At the back of a robot head, one crossbar ties two frame plates together, carries the lower edge of the rear shell, and holds the cables that rise from the neck. Datum: midway between the eyes; x to the side, y to the rear, z up.

- The plates' inner faces are at x = ±24. Tapping screws of 2.9 mm come through them at y = 126, z = −26 and z = −17, and reach 6.5 mm in.
- The rear shell's seats touch at y = 133, x = ±10, z = −21.5, with the same screws reaching 7 mm in.
- Cables run vertically at x = 0: two of 3.5 mm at y = 115 and y = 118.5, then four 2.5 mm cores in a square around y = 122.75.
- Cables already carry plugs, so they must go in from the front, without threading.
- Light loads, indoors. 20 a year.

Three jobs in one piece suit powder printing in PA12, which also takes tapping screws directly.

The body is a bar 48 mm long, 16 mm high and 11 mm deep, with 2.3 mm pilot holes in its ends and rear face. A pocket in the middle of its front takes out 4 mm of depth. The 7 mm left matches the reach of the shell's screws.

The cable fork stands forward from this pocket, 6 mm thick and 10 mm wide. Its mouth is 2.8 mm wide: the 2.5 mm cores slip through freely, and the 3.5 mm cables snap in and stay. The cores go in first, into a 5 × 5 mm window at the back, and the two round cables then close the slot in front of them.

The part in OpenSCAD (millimetres):

```openscad
// Nape bar.

$fn = 96;

FEED_D = 2.5;
CABLE_D = 3.5;
FRAME_X = 24;
NAPE_SCREWS = [[126, -26], [126, -17]];
NAPE_Y = 115;  // the first cable in the nape bar's fork
FEED_Y = NAPE_Y + 1.5 * CABLE_D + FEED_D;
REAR_BOSSES = [for (s = [1, -1]) [s * 10, 133, -21.5]];

back = REAR_BOSSES[0][1];
z = REAR_BOSSES[0][2];
eps = 0.01;


module block(x0, x1, y0, y1, z0, z1) {
    translate([x0, y0, z0])
        cube([x1 - x0, y1 - y0, z1 - z0]);
}

// A hole from start, along the z axis turned by way.
module hole(start, way, d, depth) {
    translate(start)
        rotate(way)
            translate([0, 0, -eps])
                cylinder(d = d, h = depth + eps);
}

// A side view (y, z) drawn out from x0 to x1.
module slab(outline, x0, x1, radius) {
    translate([x0, 0, 0])
        rotate([90, 0, 90])
            linear_extrude(x1 - x0)
                offset(r = radius)
                    offset(delta = -radius)
                        polygon(outline);
}

// Pilot holes for the tapping screws that come through both frame plates.
module side_pilots(screws) {
    for (s = [1, -1], p = screws)
        hole([s * FRAME_X, p[0], p[1]], [0, -90 * s, 0], 2.3, 8.5);
}

// The cables clip into this fork from the front.
module fork() {
    difference() {
        translate([0, NAPE_Y + CABLE_D])
            difference() {
                square([10, 17], center = true);
                hull()
                    for (s = [1, -1])
                        translate([0, s * CABLE_D])
                            circle(d = CABLE_D);
                translate([-0.4 * CABLE_D, -10])
                    square([0.8 * CABLE_D, 10]);
            }
        translate([0, FEED_Y])
            offset(r = 0.5)
                square(2 * FEED_D - 1, center = true);
    }
}


difference() {
    union() {
        difference() {
            slab([[122, z - 8], [back - 3, z - 8], [back, z - 4], [back, z + 8], [122, z + 8]],
                 -FRAME_X, FRAME_X, 1);
            block(-14, 14, 120, 126, z - 9, z + 9);
        }
        translate([0, 0, z - 3])
            linear_extrude(6)
                fork();
    }
    side_pilots(NAPE_SCREWS);
    for (p = REAR_BOSSES)
        hole(p, [90, 0, 0], 2.3, 9);
}
```
